A glazing robot's boom turns on a heel pin at the top of a welded box mast, and this piece closes the mast's rear, 80 mm behind the pin; all heights here run down the mast from the pin's axis. The side walls stand 200 mm apart inside up to 225 mm below the pin, then 45 degree shoulders lead to a neck 114 mm wide outside, whose cheeks run on up round the pin and whose rear wall ends 30 mm below it, at a rolled cap; two horizontal tail plates meet the rear face with their undersides at 496 and 708 mm. A valve bank bolts on behind with four M8 screws, 60 mm apart across and 156 mm apart in height, centred at 335 mm, and six 12 mm hoses, two 10 mm hoses and four leads must come out below it, above the upper tail plate, where the boom bends the 170 mm deep mast with up to 27 kN m; we need 60 a year.

The load pulls this wall in tension, and the hoses want a hole exactly where the bending is highest. I use one flat 10 mm plate of S355, laser-cut to the mast's outline: 200 wide, narrowing at 45 degrees to 114. It needs no bend.

The hose way is a slot of 120 x 50 with round ends, lying crosswise at 454 below the pin. That leaves 40 mm of plate on either side. With 10 mm walls all round, the mast's section there has a modulus of about 245 cm³, so 27 kN m gives some 110 MPa before the rise at the slot's ends. The full radius keeps that rise down.

The slot's height is tight. The upper tail plate, 10 thick, meets the wall with its top at 486. A slot only 8 lower, at 462, would have its lower edge at 487, run 1 mm into that joint and leave the plate's upper weld no wall over the middle 85 mm. At 454 its lower edge is at 479: it clears the plate by 7, enough for a 5 mm fillet, and stays 4 below the valve bank's foot, which ends at 425.

The foot runs to 750, about 40 past the lower tail plate's underside, so that plate can be welded from both faces. Four tapped M8 holes take the valve bank directly, because nobody can hold a nut inside the closed mast.

The part in CadQuery (millimetres):

```python
"""Mast rear."""

import cadquery as cq

MAST_T = 10
MAST_HALF = 110
NECK_HALF = 57
MAST_IN = MAST_HALF - MAST_T
SHOULDER_H = -225
NECK_TOP = -30
REAR_FOOT = -750
SHOULDER_RUN = MAST_IN - NECK_HALF
BANK_H, BANK_SCREWS, BANK_WAY_H, BANK_WAY = -335, [(y, h) for y in (-30, 30) for h in (-78, 78)], -454, (120, 50)  # the way lies between the bank's foot and the upper tail plate's weld


def both_halves(*corners):
    """The corners of an outline that is symmetric about its y axis, from the corners of its right half."""
    return [*corners, *[(-x, y) for x, y in corners[::-1]]]


def mast_wall(foot):
    return both_halves((MAST_IN, foot), (MAST_IN, SHOULDER_H), (NECK_HALF, SHOULDER_H + SHOULDER_RUN), (NECK_HALF, NECK_TOP))


rear = (
    cq.Workplane("XY")
    .polyline(mast_wall(REAR_FOOT))
    .close()
    .extrude(MAST_T)
    .faces(">Z")
    .workplane(origin=(0, 0, 0))
    .pushPoints([(0, BANK_WAY_H)])
    .slot2D(*BANK_WAY)
    .cutThruAll()
    .pushPoints([(y, BANK_H + h) for y, h in BANK_SCREWS])
    .hole(8)
)

result = rear
```
